A foam barrel on a fire robot has an outer shell of rounded-rectangle section. Design the shell as parts that the shop can form and join. Lengths run forwards from its rear edge.

- Two inner plates carry it, at 4 to 6 and 98 to 100 mm. Each measures 587.2 × 343.2 mm with 160.6 mm corners.
- A front band slides over it from 430 mm on. The band's inside is 590.4 × 346.4 mm.
- Four M5 screws hold the band, at 444 mm, two above and two below, 80 mm either side of the middle. The band and what it carries weigh about 5 kg.
- A foam net rests on the front edge, at 458 mm.
- Water that runs back must not collect ahead of the second plate.
- Always wet, with foam solution. Needed for 60 barrels a year.

A closed shell is awkward to roll and, with so little play, hard to slide over the plates. I split it along the top and bottom into two equal halves, which close round the plates from the sides and are butt welded.

Each is laser-cut from 304 sheet and rolled to 162 mm outside corners. Between plates and band there is 1.6 mm of room, so 1.2 mm sheet leaves 0.2 mm on either side. A weld bead can stand prouder than that, so both seams are ground flush outside from 430 mm on, where the band slides over.

The sheet is too thin to tap. Holes of 6.4 mm take press-in M5 nuts for the band. A 10 mm drain sits at 108 mm, just ahead of the second plate. Both kinds of hole are cut at top and bottom alike, so one piece, turned half round, serves as either side: 120 identical pieces a year.

The part in OpenSCAD (millimetres):

```openscad
// Duct half. z runs forwards, with the shell's rear edge at z = 222; y is up.

$fn = 96;

CLINCH_D = 6.4;
DUCT_W = 590;
DUCT_H = 346;
DUCT_R = 162;
DUCT_T = 1.2;
DUCT_START = 222;
DUCT_END = 680;
BAND_SCREW_Z = 666;
BAND_SCREW_X = 80;
DUCT_DRAIN = 10;
DUCT_DRAIN_AT = [107, 330];
WELD_GAP = 0.05; // from the middle plane to the half's edges
eps = 0.1;

// The duct's full section, rounded to radius r about fixed corner centres.
module section(r) {
    offset(r = r, $fn = 360)
        square([DUCT_W - 2 * DUCT_R, DUCT_H - 2 * DUCT_R], center = true);
}

// A hole through the top and the bottom, at [x, z].
module holes(at, d) {
    translate([at[0], 0, at[1]])
        rotate([90, 0, 0])
            cylinder(h = DUCT_H + 2 * eps, d = d, center = true);
}

// The +x half of a shell; the two halves are butt welded along the top and the bottom.
module duct_half() {
    difference() {
        translate([0, 0, DUCT_START])
            linear_extrude(height = DUCT_END - DUCT_START)
                intersection() {
                    difference() {
                        section(DUCT_R);
                        section(DUCT_R - DUCT_T);
                    }
                    translate([WELD_GAP, -DUCT_H / 2 - eps])
                        square([DUCT_W / 2, DUCT_H + 2 * eps]);
                }
        holes([BAND_SCREW_X, BAND_SCREW_Z], CLINCH_D);
        // what runs back drains ahead of the second plate
        holes(DUCT_DRAIN_AT, DUCT_DRAIN);
    }
}

duct_half();
```
